The rear end of a robot joint's motor must be closed, and the same part holds the rotor's second bearing and a brake. The motor case is 141 mm across, with a bore of 130.05 mm and three M3 threads on a 135.5 mm circle. Measured from its rear face, the coils end 2 mm inside and are 125.6 mm across. The bearing, 42 mm across and 7 mm wide, starts 1.2 mm inside; a wave spring behind it, 1.2 mm high, presses with 55 N. The brake is 84 mm across, mounts 8 mm behind the face with three M4 on a 74 mm circle, and holds 8 N m. A bundle of motor leads, 8.5 mm thick, must come out 56 mm from the axis, midway between two of the M3 threads. The rotor runs at 2,400 rpm; 80 are needed a year.

Rotor and stator have to share one axis, so what matters is that the bearing's seat runs true to the case. I turn the cover from 6061-T6 and finish its locating rim to the measured bore of its own case, with 0.01 mm of play.

That rim is 4 mm long but only 1.4 mm thick, because it has to pass outside the coils. Inside it the face stays 0.8 mm clear of them.

The bearing's seat is 8.2 mm deep, for the ring and its spring, and ends in a 1 mm lip. The ring can slide there, so the spring preloads both rotor bearings and takes up scatter in the lengths.

The flange is 3 mm thick under the M3 fixings. In the middle an 84 mm hub brings the brake to its level and gives its M4 threads 9.2 mm of metal. The brake's 8 N m puts only 72 N on each screw. A 10 mm hole lets the leads out. Sharp edges in the aluminium could cut their insulation, so both are rounded by 0.5 mm.

The model, in build123d:

```python
"""Large motor cover. z = 0 is the joint's seam, 108 in front of the motor case's rear face; +z points into the motor, and the brake lies toward -z."""

from types import SimpleNamespace as Sizes
from build123d import *

CLEAR = {2: 2.4, 3: 3.4, 4: 4.5, 5: 5.5, 6: 6.6, 8: 9, 10: 11, 12: 13, 16: 17, 20: 21}
CONE_HEAD = {3: 6.72, 4: 8.96, 5: 11.2}  # ISO 10642
CENTRING = 0.01  # play on the diameter, at the locating rim and at the bearing's seat, each finished to the measured size of its mate
BOND = 0.1  # room for adhesive
COVER_PILOT = 4
SPRING_GAP = 1.2
UNDER_HEAD = 1.5
GAP = 0.5
BAND_T = 2


def joint_size(**given):
    """One size of joint, and the levels of its cartridge: z = 0 is the seam, and the output lies toward +z."""
    j = Sizes(**given)
    j.r = j.od / 2
    j.z_bearing = -j.bearing_h
    j.z_race = -j.bearing_h / 2 - 1.2
    j.ring_od = j.race - 0.6
    j.nose = j.ball[0] + 2.8
    j.z_ledge = j.z_bearing - j.collar
    j.z_spline = j.z_boss - j.cup
    j.z_spline_back = j.z_spline - j.spline_w
    j.z_web = j.z_spline_back - j.web
    j.z_stack = j.z_web - 1 - j.overhang
    j.z_stack_back = j.z_stack - j.stack
    j.z_case = j.z_stack_back - j.overhang - 2
    j.z_rim = j.z_case - 3
    j.z_rear = j.z_case + 1.2 - j.ball[2]
    j.z_cover = j.z_case - j.ball[2] - 1
    j.z_brake = j.z_cover - j.brake_h
    j.z_board = j.z_rim - j.post_h
    j.z_radial = GAP + j.band / 2
    j.coil_room = j.motor - 2 * j.rim + 1.6
    j.post_bc = (j.case + j.motor) / 2
    j.mount_seat = -1 - j.mount[0] - 0.4
    j.radial_seat = j.spigot + 2 * UNDER_HEAD + CONE_HEAD[j.radial[0]] - j.radial[0]
    j.band_bore = j.od - 2 * BAND_T - 2
    return j


LARGE = joint_size(name="Large", od=172, band=14, wall=6, spigot=136, slip=0.09, lap=16, radial=(5, 16, 12), flange=162, mount=(5, 8, 30, 151), dowel=(5, 16), collar=10, body=141, ledge=143,
                   bearing_h=16, ring_bore=108, race=133.5, roller=5, output=(5, 16, 20, 116.5), gear=135, spline_w=17, spline=(6, 16, 30, 120), pitch_d=101.6, cup=30.6, z_boss=6,
                   boss=64, boss_bore=32, boss_t=15, cup_screws=(10, 8, 25, 50), tight=0.055, web=13.4, motor=130, stack=37, overhang=6.5, stator_bore=98, rotor_bore=82, rim=2.2, slots=24,
                   case=141, ball=(30, 42, 7), shaft_bore=23, tube=20, tube_bore=17, brake=84, brake_h=17, brake_screws=(4, 3, 25, 74), encoder=44, post=3, post_h=35,
                   board_d=142, lead_hole=(10, 56), motor_plug=17, trunk=8, spring=(0.4, 4, 2.7, 55), rated=685, peak=800, speed=120, amps=(34, 40))
POST_ANGLE = 90
BRAKE_ANGLE = 60
LEAD_ANGLE = 150
DOWN = (Align.CENTER, Align.CENTER, Align.MAX)
FLIP = Rot(180, 0, 0)


def corners(points):
    """A half section as (diameter, z); a third number chamfers that corner."""
    plain, out = [Vector(p[0] / 2, p[1]) for p in points], []
    for k, point in enumerate(points):
        if len(point) == 2:
            out.append(plain[k])
        else:
            out += [plain[k] + (plain[n] - plain[k]).normalized() * point[2] for n in (k - 1, (k + 1) % len(points))]
    return [(round(2 * p.X, 4), round(p.Y, 4)) for p in out]


def outline(points, plane=Plane.XY, radius=0):
    """A sketch with straight sides, and round corners if a radius is given."""
    with BuildSketch(plane) as sketch:
        with BuildLine():
            Polyline(*points, close=True)
        make_face()
        if radius:
            fillet(sketch.vertices(), radius)
    return sketch.sketch


def half_section(points):
    """The sketch that is revolved about z."""
    return outline([(d / 2, z) for d, z in corners(points)], Plane.XZ)


def circle_of(count, diameter, z, start=0, down=False):
    """Places on a bolt circle."""
    return [Rot(0, 0, start + 360 * k / count) * Pos(diameter / 2, 0, z) * (FLIP if down else Pos()) for k in range(count)]


def bolt_ring(screws, z, down=False, start=0):
    return circle_of(screws[1], screws[3], z, start, down)


def drill(places, diameter, depth):
    """Holes that go down from each place."""
    with Locations(*places):
        Cylinder(diameter / 2, depth, align=DOWN, mode=Mode.SUBTRACT)


def post_places(j, z):
    return circle_of(3, j.post_bc, z, POST_ANGLE, down=True)


def motor_cover_section(j):
    front, seat, pilot, tip = j.z_rear + j.ball[2], j.z_rear - SPRING_GAP, j.motor + BOND / 2 - CENTRING, j.z_case + COVER_PILOT
    return [(j.ball[1] + CENTRING, front, 0.3), (j.coil_room, front), (j.coil_room, tip), (pilot, tip, 0.4), (pilot, j.z_case), (j.case, j.z_case, 0.3), (j.case, j.z_rim, 0.3),
            (j.brake, j.z_rim), (j.brake, j.z_cover, 0.3), (j.ball[1] - 4, j.z_cover), (j.ball[1] - 4, seat), (j.ball[1] + CENTRING, seat)]


j = LARGE

with BuildPart() as cover:
    revolve(half_section(motor_cover_section(j)), Axis.Z)
    drill(post_places(j, j.z_rim), CLEAR[j.post], 3)
    drill(bolt_ring(j.brake_screws, j.z_cover, True, BRAKE_ANGLE), j.brake_screws[0], j.ball[2] + 2.2)
    drill(circle_of(1, 2 * j.lead_hole[1], j.z_rim, LEAD_ANGLE, down=True), j.lead_hole[0], 3 + COVER_PILOT)
    fillet([e for e in cover.edges() if e.geom_type == GeomType.CIRCLE and abs(e.radius - j.lead_hole[0] / 2) < 0.01], 0.5)  # both edges of the leads' hole, to spare their insulation

result = cover.part
```
